This small shaft brings the motor's torque into a strain wave gear in a robot's elbow. From its lower end upward it carries a ball bearing 5 x 11 x 5 at 0 to 5 mm, the wave generator (bore 6 H6 with a flat) at 9 to 16 mm, a ball bearing 6 x 13 x 5 at 16 to 21 mm, and a bevel wheel with a 6 mm D bore at 21 to 29 mm. The bearings' inner rings are 6.9 and 8.2 mm across. The generator must run within 0.02 mm of true. It turns at 1,200 rpm with 0.19 N m, 0.33 at peak, and is drawn toward the lower end with up to 35 N. A spring under the lower bearing's outer ring pushes up with 48 N. Generator and upper bearing go on from the top. We build two.

Everything but the lower bearing goes on from the top, so the diameters fall in that direction from a single collar. The collar is 6.9 mm across and 4 mm long. The lower bearing's inner ring pushes on its underside and the generator is pressed on just above it, so the spring's 48 N outweighs the 35 N pull and keeps the stack up.

The generator's seat is 6.012 mm, a light press that leaves no play to spoil its running. Above it the shaft is 5.99 mm, so the upper bearing slides on, and a taper 1 mm long leads the generator onto its press. The lower journal is 5.006 mm.

One flat, 2.52 mm from the axis, runs from the generator to the top and drives both generator and bevel wheel. Torsion is only about 10 MPa at peak, with the flat counted in. The shaft is 42CrMo4, 28 mm long and turned in one chucking, so all seats share one axis; the flat is milled afterwards.

CAD program (build123d, mm):

```python
"""Elbow input shaft. Its top is at z = 0, and its lower end, from which the brief measures, at z = -28."""

import math
from functools import cache
from build123d import *

class Sizes:
    """The named sizes of one piece or unit; like= takes over those of another."""

    def __init__(self, like=None, **sizes):
        self.__dict__.update(vars(like) if like else {}, **sizes)


GAP = 1  # the generator's hub rises so far over the spline, and the taper is as long
K5 = 0.006  # interference of a ball bearing on its journal
LEAD = 0.3  # lead-in chamfers
CLOSE = 0.01  # play of a bearing ring that slides in its housing or on its journal, and of the pilots of a strain wave set
DRIVEN = 0.012  # interference of the wave generator on its shaft
B685 = Sizes(name="Bearing 685", bought="BEARING 685", bore=5, od=11, width=5)
B686 = Sizes(name="Bearing 686", bought="BEARING 686", bore=6, od=13, width=5)
B6807 = Sizes(name="Bearing 6807", bought="thin section ball bearing 6807, 35 x 47 x 7", bore=35, od=47, width=7, grams=29)
FLAT = 0.42  # a shaft's flat lies so many diameters from its axis
CUP_SET = Sizes(bought="strain wave reducer, short cup component set 20, 160 to 1, 28 N m, generator bore 6 H6 with a flat", ratio=160, od=70, width=6, pcd=62, pitch_d=50.8, depth=6,
                boss=32, boss_thick=2.5, boss_bore=16, boss_pcd=24, shaft=6)
ELBOW = Sizes(bearing=B6807, hub_top=-25, spline=-19, cover=3, axis=6.5, lug=(26, 4, 30, 16), lean=7, hub_pcd=25, hub_spigot=12, hub_neck=(31.5, 1.5), room=55, ring=1.2, screws=(60, 120, 150, 210, 240, 300))


def outline(points, radius=0):
    with BuildSketch() as sketch:
        Polygon(*points, align=None)
        if radius:
            fillet(sketch.vertices(), radius)
    return sketch.sketch


def turned(profile):
    revolve(Plane.XZ * outline(profile), Axis.Z)


def stepped(steps, z, bore=0):
    """The profile of a shaft of (diameter, length) steps from z up, with a lead-in at each end."""
    side = []
    for d, length in steps:
        side += [(d / 2, z), (d / 2, z + length)]
        z += length
    (r0, z0), (r1, z1) = side[0], side[-1]
    return [(bore / 2, z0), (r0 - LEAD, z0), (r0, z0 + LEAD), *side[1:-1], (r1, z1 - LEAD), (r1 - LEAD, z1), (bore / 2, z1)]


def flat(d, z0, z1):
    """The flat on a shaft, toward +x."""
    with Locations((FLAT * d, 0, z0)):
        Box(d, d, z1 - z0, align=(Align.MIN, Align.CENTER, Align.MIN), mode=Mode.SUBTRACT)


def collar(bearing):
    """A shaft's shoulder, which touches the inner ring only."""
    return bearing.bore + math.floor(0.6 * (bearing.od - bearing.bore)) / 2


def journal(bearing):
    return bearing.bore + K5


def sliding_journal(bearing):
    """Goes into its ring by hand, so that no press force passes through the balls."""
    return bearing.bore - CLOSE


INPUT_FOOT = ELBOW.hub_top + 2  # top of the input shaft's lower bearing
INPUT_NECK = ELBOW.spline + CUP_SET.width + GAP  # underside of its upper bearing


def elbow_input_profile():
    """A taper leads from the upper journal onto the wave generator's seat."""
    pressed = CUP_SET.shaft + DRIVEN
    steps = [(journal(B685), B685.width), (collar(B685) + 0.4, ELBOW.spline - INPUT_FOOT), (pressed, INPUT_NECK - ELBOW.spline), (sliding_journal(B686), ELBOW.axis - 6.5 - INPUT_NECK)]
    return [(r, z - GAP if (2 * r, z) == (pressed, INPUT_NECK) else z) for r, z in stepped(steps, INPUT_FOOT - B685.width)]


@cache
def make_elbow_input_shaft():
    with BuildPart() as shaft:
        turned(elbow_input_profile())
        flat(CUP_SET.shaft, ELBOW.spline, ELBOW.axis)
    return shaft.part


result = make_elbow_input_shaft()
```
